- Carries a robot's two sockets, its earth bolt and a boxed circuit board, and closes the rear of the base against spray.
- Datum: the middle of the housing's rear face, x to the left as seen from behind the base, and y downward. The face is 228 × 217 mm round an opening of about 196 × 177 mm.
- Housing threads, M5: x ±105 with y ±62, and x ±50 with y ±99.5. A 2 mm rubber gasket lies between.
- Power socket at (-76, 10): its body needs 35 × 82 mm, and its four M4 screws stand on 32 × 103 mm.
- Data socket at (60, 64): M20 × 1.5 stem.
- Earth bolt at (-20, 68): M8.
- Board at (28, -14), on the inside: four M3 standoffs on 110 × 80 mm. Its box has four M4 screws on 76 × 110 mm.
- Loads are plugging by hand and the pull of two cables. Technicians take it off with everything plugged.
- 100 a year.

Everything here lies in one plane, so a flat sheet does the job. It is cut by laser from 5052 aluminium, and the threads are then drilled and tapped in a jig.

The 4.76 mm thickness comes from the threads. It gives almost seven turns of M4 for the socket and the box, nine of M3 for the standoffs and three of M20 × 1.5 for the data socket. No loose nuts are needed for these behind the plate, where they would be hard to hold during a repair.

The plate measures 224 × 213 mm, 2 mm inside the housing's edge all round, with 6 mm corners. Eight 5.5 mm holes spread the screws round the gasket. The power socket drops through a 35 × 82 mm window. The plate is tumbled and powder-coated, with its threads and earth contacts masked.

The model, in CadQuery:

```python
"""Connector plate. x and y are the brief's; z = 0 is the inner face, which lies on the gasket, and +z looks out of the base."""

import cadquery as cq

CLEARANCE = {5: 5.5, 8: 9}
FOOT_H = 27
BOX_HALF = 114
BOX_TOP = 244
PLATE_T = 4.76


def grid_of(width, height, centre=(0, 0)):
    return tuple((centre[0] + i * width / 2, centre[1] + j * height / 2) for i, j in ((1, 1), (-1, 1), (-1, -1), (1, -1)))


PLATE_SIZE = (2 * BOX_HALF - 4, BOX_TOP - FOOT_H - 4)
PLATE_POINTS = grid_of(2 * BOX_HALF - 18, 124) + grid_of(100, PLATE_SIZE[1] - 14)


def plate(length, width, thickness, corner):
    """A plate with round corners that stands on z = 0."""
    return (
        cq.Workplane("XY")
        .box(length, width, thickness, centered=(True, True, False))
        .edges("|Z")
        .fillet(corner)
    )


RESOLVER_BOARD_AT = (28, -14)
STANDOFF_GRID = (110, 80)
BOARD_BOX_GRID = (76, 110)
MOTOR_SOCKET_AT, MOTOR_SOCKET_WINDOW, MOTOR_SOCKET_GRID, DATA_SOCKET_AT, EARTH_AT = (-76, 10), (35, 82), (32, 103), (60, 64), (-20, 68)  # cut-out and holes of a size 16B housing
PANEL_CORNER = 6

CONNECTOR_WINDOW = plate(*MOTOR_SOCKET_WINDOW, PLATE_T, 3).translate((*MOTOR_SOCKET_AT, 0))

result = (
    plate(*PLATE_SIZE, PLATE_T, PANEL_CORNER)
    .cut(CONNECTOR_WINDOW)
    .faces(">Z")
    .workplane(origin=(0, 0, 0))
    # screws
    .pushPoints(PLATE_POINTS)
    .hole(CLEARANCE[5])
    # earth bolt
    .pushPoints([EARTH_AT])
    .hole(CLEARANCE[8])
    # motor socket
    .pushPoints(grid_of(*MOTOR_SOCKET_GRID, MOTOR_SOCKET_AT))
    .hole(4)
    # data socket
    .pushPoints([DATA_SOCKET_AT])
    .hole(20)
    # board box
    .pushPoints(grid_of(*BOARD_BOX_GRID, RESOLVER_BOARD_AT))
    .hole(4)
    # standoffs
    .pushPoints(grid_of(*STANDOFF_GRID, RESOLVER_BOARD_AT))
    .hole(3)
)
```
